- Stiffens the flat front wall of a 400 litre spray tank from inside.
- The wall is 1.5 mm stainless 304 sheet, 817 mm wide and 392 mm high, with a fold along its top and bottom edges.
- Ribs stand upright, 140 mm to each side of the wall's middle.
- Load: liquid and braking surge together, about 4.5 kPa at mid-height.
- Always wet with copper-based mixes; residue must wash off.
- Two in each tank, 400 a year.

Left bare, the wall would bow: a strip 392 mm high under 4.5 kPa moves by some 20 mm in simple plate bending. Ribs cut its free width to about 280 mm, and the bow to about 3 mm.

Each rib carries a strip 274 mm wide, so 4.5 kPa x 0.274 x 0.372 m = 460 N. Standing on edge, 30 x 2 mm, it sees 21 N m. That is about 71 MPa for the rib alone, and less with the wall helping.

It is a flat laser-cut strip of 304, the wall's own steel, so it welds without a corrosion pair and is pickled with the tank. At 372 mm it stops 10 mm short of each fold, clear of the bends. The free corners are cut back 15 mm, so the rib fades out toward its ends and leaves no sharp corner inside the tank.

The part in FreeCAD (millimetres):

```python
"""Front rib."""

import FreeCAD as App
import Part
from FreeCAD import Vector

TUBE = 30
DECK_Z = 425
PAD_T = 3
TANK_KNEE = 850
TANK_TOP = 1000
RIB_W = 30
RIB_T = 2
RIB_SHORT = 20
SKID_TOP = DECK_Z + TUBE
TANK_Z = SKID_TOP + PAD_T
RIB_L = (TANK_KNEE - TANK_Z - RIB_SHORT, TANK_TOP - TANK_Z - RIB_SHORT)


def tank_rib(length):
    c = RIB_W / 2
    y = length / 2
    outline = Part.makePolygon([
        Vector(0, -y, 0),
        Vector(RIB_W - c, -y, 0),
        Vector(RIB_W, -y + c, 0),
        Vector(RIB_W, y - c, 0),
        Vector(RIB_W - c, y, 0),
        Vector(0, y, 0),
        Vector(0, -y, 0),
    ])
    return Part.Face(outline).extrude(Vector(0, 0, RIB_T))


def make_front_rib():
    return tank_rib(RIB_L[0])


result = make_front_rib()
Part.show(result)
```
